We need 800 wheel rims a year for a 100 kg outdoor robot. Each takes a foam-filled rubber tyre, 164 mm in bore with 2 mm chamfers at its ends and 68 mm across its beads, pressed on from the inboard side. Measured from the tyre's middle, the hub's 118 mm flange offers its face 24 mm outboard, with a 60 mm pilot and four M10 threads on a 100 mm circle. The hub and suspension reach in from the inboard side. After the tyre is on, a flat ring closes that side 32 mm from the middle with eight M4 screws on a 160 mm circle. The wheel transmits up to 48 Nm and takes bumps of about 900 N. The tyre must not creep round.

The wheel is a cup, open inboard so that the hub and suspension fit inside. At 800 a year I sand-cast it in A356 from a simple pattern, open side down, and turn the working surfaces. The barrel's inside is drawn straight, so it is turned too, which removes the pattern's draft.

The tyre's seat is 168 mm in diameter, 4 mm over the tyre's bore, and knurled against creep. Its last 5 mm taper by 1.2 mm a side, to 165.6 mm, which enters the chamfer of the tyre's bore and starts the tyre. Outboard, a 180 mm lip stops the bead at 32 mm from the middle. With the ring at 32 on the other side, the 68 mm beads are squeezed by 2 mm each.

The barrel wall is 8 mm, which gives room for the eight M4 threads, 12 mm deep in its end face. The taper leaves only 0.8 mm of metal outside them at the face and the full 2 mm from 5 mm in, so the screws must reach at least 9 mm into the rim. The disc is 7 mm thick, bored 60.2 for the pilot, with four 11 mm holes. At 48 Nm each bolt position carries 48/0.05/4 = 240 N, which clamping friction takes easily. The rim is powder-coated, with the pilot bore, the hub's face, the bolt heads' seats, the tyre's seat, the end face under the ring and the threads masked: coating would fill the pilot's clearance of 0.1 mm a side, and would creep under the bolts and the ring's screws until they loosen.

The model, in build123d:

```python
"""Rim. Open on the inner side, where the tyre is pressed on."""

from math import acos, cos, radians, sin, tan
from build123d import *

CLEAR = {3: 3.4, 4: 4.5, 5: 5.5, 6: 6.6, 8: 9, 10: 11}  # clearance holes, ISO 273
PITCH = {3: 0.5, 4: 0.7, 5: 0.8, 6: 1, 8: 1.25, 10: 1.5, 12: 1.75}
X = Vector(1, 0, 0)
Z = Vector(0, 0, 1)
RIM_R, RIM_LIP, RIM_HALF, RIM_SEAT, DISC, HUB_FACE = 84, 90, 38, 32, 31, 24
RIM_WALL, RIM_SCREWS, RIM_LEAD_IN = 8, 8, (1.2, 5)  # the inner flange is screwed on, and squeezes the tyre's beads
WHEEL_PCD = 100
HUB_D = 60


def outline(points, plane=Plane.XY):
    """A closed sketch through corners (x, y). A third number rounds the corner, or chamfers it if negative."""
    corners, runs = [Vector(p[0], p[1]) for p in points], []
    for k, (corner, point) in enumerate(zip(corners, points)):
        size = point[2] if len(point) > 2 else 0
        back, ahead = (corners[k - 1] - corner).normalized(), (corners[(k + 1) % len(corners)] - corner).normalized()
        half = acos(max(-1, min(1, back.dot(ahead)))) / 2
        if size > 0:
            runs.append([corner + back * size / tan(half), corner + (back + ahead).normalized() * size * (1 / sin(half) - 1), corner + ahead * size / tan(half)])
        else:
            runs.append([corner - back * size, corner - ahead * size] if size else [corner])
    edges = []
    for run, following in zip(runs, runs[1:] + runs[:1]):
        edges += [Edge.make_three_point_arc(*run)] if len(run) == 3 else [Edge.make_line(*run)] if len(run) == 2 else []
        edges += [Edge.make_line(run[-1], following[0])] if (run[-1] - following[0]).length > 1e-6 else []
    face = Face(Wire(edges))
    return plane.location * (face if face.normal_at().Z > 0 else -face)


def section(points):
    """Half the section (r, z) of a turned piece."""
    return outline(points, Plane.XZ)


def circle_of(pcd, count, first=0.0):
    return [(pcd / 2 * cos(radians(first + 360 * k / count)), pcd / 2 * sin(radians(first + 360 * k / count))) for k in range(count)]


def holes(d, spots, plane=Plane.XY, reach=600):
    """Through holes, square to the plane."""
    add([Solid.make_cylinder(d / 2, 2 * reach, Plane(plane.from_local_coords((*p, -reach)), z_dir=plane.z_dir)) for p in spots], mode=Mode.SUBTRACT)


def tapped(size, depth, spots, plane):
    """Blind threads under the plane, with the tap drill's run-out and point."""
    pitch = PITCH[size]
    core, end = round(size - pitch + 0.01, 1) / 2, depth + 3 * pitch
    tool = Solid.revolve(section([(0, 0), (size / 2, 0), (size / 2, -depth), (core, -depth), (core, -end), (0, -end - 0.6 * core)]), 360, Axis.Z)
    add([plane.location * Pos(*p) * tool for p in spots], mode=Mode.SUBTRACT)


def under(z=0.0):
    """The plane of a face that looks down."""
    return Plane((0, 0, z), x_dir=X, z_dir=-Z)


RIM_DISH = [(RIM_R - 12, DISC, 8), (RIM_R - 5, RIM_HALF, 3)]
FLANGE_SCREWS = circle_of(2 * RIM_R - RIM_WALL, RIM_SCREWS)

with BuildPart() as rim:
    revolve(section([(HUB_D / 2 + 0.1, DISC), *RIM_DISH, (RIM_LIP, RIM_HALF, -1.5), (RIM_LIP, RIM_SEAT), (RIM_R, RIM_SEAT), (RIM_R, RIM_LEAD_IN[1] - RIM_SEAT),
                     (RIM_R - RIM_LEAD_IN[0], -RIM_SEAT), (RIM_R - RIM_WALL, -RIM_SEAT, -0.5), (RIM_R - RIM_WALL, HUB_FACE, 6), (HUB_D / 2 + 0.1, HUB_FACE, -1)]), Axis.Z)
    holes(CLEAR[10], circle_of(WHEEL_PCD, 4, 45))
    tapped(4, 12, FLANGE_SCREWS, under(-RIM_SEAT))

result = rim.part
```
